- A pocket in a machine's side hatch, through which the operator turns a gas regulator's knob and reads its gauge. Nothing may stick out of the hatch.
- Datum: the knob's axis, at the inner face of the hatch. Depths are measured inward.
- Knob: 22 mm in diameter, from 3.5 to 17.5 mm deep.
- Spring housing behind it: 23 mm in diameter, its front at 23.5 mm.
- Gauge: 40 mm in diameter, 44 mm above the knob, its dial at 23.5 mm.
- The regulator stays in the machine when the hatch is taken off straight outward.
- The hatch is 1.5 mm sheet; its opening will be cut to suit.
- Finger force only; indoors. 300 a year.

The knob already lies behind the hatch, so what is missing is room for fingers and a floor that hides the inside. A small pan in 1.5 mm DC01, cut and folded on four sides, gives both and is welded behind the hatch.

It is 80 x 118 mm and 29 mm deep. Inside, that leaves 27.5 mm from the knob's rim to the walls beside and below it, enough for finger and thumb.

At 29 mm the floor lies behind the fronts of housing and gauge, which look through it by 4 mm. The floor therefore casts no shadow on the dial. The pocket's upper wall does: it lies 12.5 mm above the dial's edge, and the dial 25 mm behind the hatch's outer face, so a lamp 45 degrees up leaves the top 12.5 mm of the dial in shade.

The two holes are 27 and 44 mm, 2 mm clear all round. The hatch then slides off over the regulator, even if the two are slightly out of line. A web of 8.5 mm remains between the holes.

The model, in OpenSCAD:

```openscad
// Gas recess. Knob and gauge look through its floor: the pressure is set and read from outside.
// Drawn in the machine's coordinates: x to its right, y rearward, z up.
// The brief's datum lies at (472, 470, 450), and depths run toward -x.

$fn = 96;

function both(half, mid = 0) = [mid - half, mid + half];

SKIN = 1.5;
WALL = 2;
CORNER_GAP = 0.2;
SIDES = both(475);
CLAD = 20;  // depth of the cladding over the grey cabinet
MID_X = 52;  // middle of chamber, table and source
CHAMBER = both(270, MID_X);
CAB_X = [SIDES[0] + CLAD, SIDES[1] - 1];
GAS_RECESS = [[443, CAB_X[1] - WALL], [430, 510], [410, 528]];  // in the hatch, round the regulator's knob and gauge
CROSS_TUBE = [60, 40, 3];
MANIFOLD = [25, 60, 44];
REGULATOR_AT = 30;
GAUGE_AT = 44;
BONNET_D = 23;
GAUGE_D = 40;
GAS_TRAIN = [CHAMBER[1] + WALL + CROSS_TUBE[0] + MANIFOLD[0] / 2, 410, 450];

function arc(centre, r, from, to, steps = 24) =
    [for (i = [0 : steps]) let (a = from + (to - from) * i / steps) centre + r * [cos(a), sin(a)]];

// Sheet t thick, bent from the face at x = 0 into a rim at y = wide; its inside radius is t.
module bent(deep, wide, t) {
    centre = [2 * t, wide - 2 * t];
    polygon(concat(
        [[0, 2 * t - wide]],
        arc(centre, 2 * t, 180, 90),
        [[deep, wide], [deep, wide - t]],
        arc(centre, t, 90, 180),
        [[t, 2 * t - wide]]
    ));
}

// One rim with its bend and its share of the face; past the bend it reaches further into the corners.
module rim(deep, wide, long, t) {
    linear_extrude(height = 2 * (long - 2 * t), center = true)
        bent(deep, wide, t);
    reach = long - t - CORNER_GAP;
    translate([2 * t, wide - t, -reach])
        cube([deep - 2 * t, t, 2 * reach]);
}

// A folded pan that fills the box: its face looks left, and it has a rim on each side.
module pan(xs, ys, zs, t) {
    deep = xs[1] - xs[0];
    half_y = (ys[1] - ys[0]) / 2;
    half_z = (zs[1] - zs[0]) / 2;
    translate([xs[0], (ys[0] + ys[1]) / 2, (zs[0] + zs[1]) / 2])
        union() {
            for (a = [0, 180])
                rotate([a, 0, 0]) rim(deep, half_y, half_z, t);
            for (a = [90, 270])
                rotate([a, 0, 0]) rim(deep, half_z, half_y, t);
        }
}

knob = GAS_TRAIN + [0, MANIFOLD[1] / 2 + REGULATOR_AT, 0];

difference() {
    pan(GAS_RECESS[0], GAS_RECESS[1], GAS_RECESS[2], SKIN);
    for (hole = [[knob, BONNET_D], [knob + [0, 0, GAUGE_AT], GAUGE_D]])
        translate(hole[0])
            rotate([0, 90, 0])
                cylinder(d = hole[1] + 4, h = CAB_X[1] - hole[0][0]);
}
```
